The floor roller of a cleaning robot needs a core to carry its sweeping strips. It is 176 mm long; lengths below are from its middle.

Three rubber blades and three bristle strips alternate every 60°. Each has seven push-in studs, 2.9 mm thick, at 0, ±27, ±54 and ±81 mm. The studs grip a wall of 2.5 to 2.8 mm and need free room behind it. Each strip runs in a V: against its middle stud, the others lie 29.2°, 66.4° and 104.0° further round, the same way on both sides. The strips are also bonded.

An end plug with a 10.94 mm spigot is bonded into each end; the bearings stand 190 mm apart. The roller turns at 1,200 rpm. If it jams, 8.3 N acts at a blade's tip, at worst at mid-length, and the core should then bend less than the blades' 0.4 mm bite on the floor. We build 60,000 a year.

A tube answers this brief: the studs need a hollow behind the wall and the plugs need a round bore. The plugs give a bore of 11, and a 2.5 mm wall suits the studs, so the outside is 16.

Extruded ABS tube is sawn to 176 and drilled on an indexing jig. Extrusion holds a bore only to a tenth or two, and the plugs have just 0.06 mm of play. So the tube is ordered with a bore of 10.8, and both ends are reamed to 11, 4 mm deep; the program draws 11 throughout. A moulded core would need a long core pin and slides all round for holes in 42 places. ABS also bonds well.

The holes are 2.8 mm, so the rubber studs sit tight. Six share each ring and leave about 60% of the wall. In a jam, 8.3 × 190 / 4 = 394 N·mm bends the tube. That gives 1.3 MPa in the full section and about 2 MPa on average between the holes. At the holes' edges it peaks at about 5 MPa, far below the 40 or so at which ABS yields. It sags about 0.22 mm, inside the 0.4 allowed.

CAD program (OpenSCAD, mm):

```openscad
// Roller core.

$fn = 96;

ROLLER_L = 176;
CORE_D = 16;
CORE_BORE = 11;
TWIST = 1.4;
APEX_R = 7;
STUD_HOLE = 2.8;  // drilled in the core for the studs of blades and bristle strips
STUD_PITCH = 27;
eps = 0.01;

module rod(d, z0, z1) {
    translate([0, 0, z0]) cylinder(d = d, h = z1 - z0);
}

// How far the V has swept back at z, from the middle of its sweep.
function twist(z) =
    TWIST * (norm([z, APEX_R]) - (norm([ROLLER_L / 2, APEX_R]) + APEX_R) / 2);

STUD_SPOTS = [for (k = [-3:3]) k * STUD_PITCH];
CORE_HOLES = [for (k = [0:5], z = STUD_SPOTS) [z, twist(z) + 60 * k]];  // where along the core and how far round

// A shape about z, stood outward on the roller.
module spoke(z, angle) {
    translate([0, 0, z]) rotate([0, 90, angle]) children();
}

difference() {
    cylinder(d = CORE_D, h = ROLLER_L, center = true);
    cylinder(d = CORE_BORE, h = ROLLER_L + 2 * eps, center = true);
    for (hole = CORE_HOLES)
        spoke(hole[0], hole[1]) rod(STUD_HOLE, CORE_BORE / 2 - 1, CORE_D);
}
```
